Background: in a 24 V starter motor, four carbon brushes press on a commutator of 34 mm diameter. Each needs a guide on a steel plate, which is earthed. Two of the brushes are live.

Requirements, with radii from the motor's axis:

- Brush: 9 mm wide, 18 mm high (along the axis), about 15 mm long; its outer end is at radius 31.5 when new. It wears by 5 mm.
- Pigtail: leaves the brush's face away from the plate, at radius 27.5, 3.5 mm thick, and moves in with the brush.
- Spring: 8.6 mm diameter, of 0.9 mm wire, 9.5 mm long when fitted, 26 N, behind the brush.
- Plate: two 3.1 mm holes for each brush, 30 mm out from the axis along its centre line and 10 mm to either side of that line.
- Room: from the commutator out to radius 44.7, and 25 mm above the plate.
- The commutator may reach 250 °C after a long crank.
- 200,000 a year.

Live brushes on an earthed plate call for an insulating guide, and the commutator beside it may reach 250 °C. I mould it from PPS with 40% glass, which melts only at about 280 °C, so guide and insulation are one piece.

The brush runs in a tunnel that measures 9.1 x 18.1 mm at its outer end and 9.5 x 18.5 mm at its mouth. The tunnel starts at radius 19, 2 mm off the commutator, and guides 12.5 mm of the new brush. At radius 41 a 2 mm end wall closes it and takes the spring's 26 N. On a plain wall nothing centres the spring: it is 8.6 mm across in a tunnel 18.1 mm high, so it can sit up to 4.7 mm too high or too low and press the brush unevenly on the commutator. So the middle of the end wall has a peg for the spring's 6.8 mm bore: a cross of 2 mm ribs, 6 mm across and 3 mm long, which the tunnel's slide forms. Over its corners it measures 6.3 mm, and it holds the spring's end to within 0.25 mm of the middle.

One slide forms the tunnel from the commutator's side, so it widens that way by half a degree. A slit 4.4 mm wide in the top lets the pigtail travel. It ends at radius 30.5, just outside the pigtail's place on a new brush.

The foot is 2 mm thick and reaches out on both sides to two 3.1 mm holes, clear of the tunnel's walls. Those are about 2 mm thick all round, so they cool evenly.

The model, in CadQuery:

```python
"""Brush holder."""

import math

import cadquery as cq

BRUSH_T, BRUSH_W, BRUSH_END_R = 9, 18, 31.5
HOLDER_R, HOLDER_END_R, HOLDER_WALL = 19, 43, 2
RIVET_R, RIVET_PITCH = 30, 20
PEG_W, PEG_RIB, PEG_L = 6, 2, 3  # 6.3 over the corners, for the spring's bore of 6.8
BRUSH_MIDDLE = HOLDER_WALL + BRUSH_W / 2 + 0.1


def widening_way(x, z, width, height, length, taper):
    """A rectangular way from x towards the axis, each side widening by the taper angle."""
    growth = 2 * length * math.tan(math.radians(taper))
    return (
        cq.Workplane("YZ", origin=(x, 0, z))
        .rect(width, height)
        .workplane(offset=-length)
        .rect(width + growth, height + growth)
        .loft(ruled=True)
    )


def holder_tunnel():
    """The brush's way, with the slit for its pigtail."""
    tunnel = widening_way(
        HOLDER_END_R - HOLDER_WALL, BRUSH_MIDDLE, BRUSH_T + 0.1, BRUSH_W + 0.1, HOLDER_END_R, 0.5
    )
    slit = widening_way(BRUSH_END_R - 1, 2 * BRUSH_MIDDLE, 4.4, 8, BRUSH_END_R, 1)
    return tunnel.union(slit)


def spring_peg():
    """A cross on the end wall that centres the spring; it narrows towards the axis, to leave the slide."""
    flat, upright = (
        widening_way(HOLDER_END_R - HOLDER_WALL, BRUSH_MIDDLE, width, height, PEG_L, -0.5)
        for width, height in ((PEG_W, PEG_RIB), (PEG_RIB, PEG_W))
    )
    return flat.union(upright)


body_profile = (
    cq.Sketch()
    .rect(HOLDER_END_R - HOLDER_R, BRUSH_T + 2 * HOLDER_WALL + 0.6)
    .vertices()
    .fillet(1)
)
body = (
    cq.Workplane("XY", origin=((HOLDER_R + HOLDER_END_R) / 2, 0, 0))
    .placeSketch(body_profile)
    .extrude(2 * BRUSH_MIDDLE, taper=0.75)
)
flange = (
    cq.Workplane("XY", origin=(RIVET_R, 0, 0))
    .slot2D(RIVET_PITCH + 9, 9, 90)
    .extrude(HOLDER_WALL, taper=1)
)

result = (
    body.union(flange)
    .cut(holder_tunnel())
    .union(spring_peg())
    .copyWorkplane(cq.Workplane("XY", origin=(RIVET_R, 0, HOLDER_WALL)))
    .rarray(1, RIVET_PITCH, 1, 2)
    .hole(2 * 1.55)
)
```
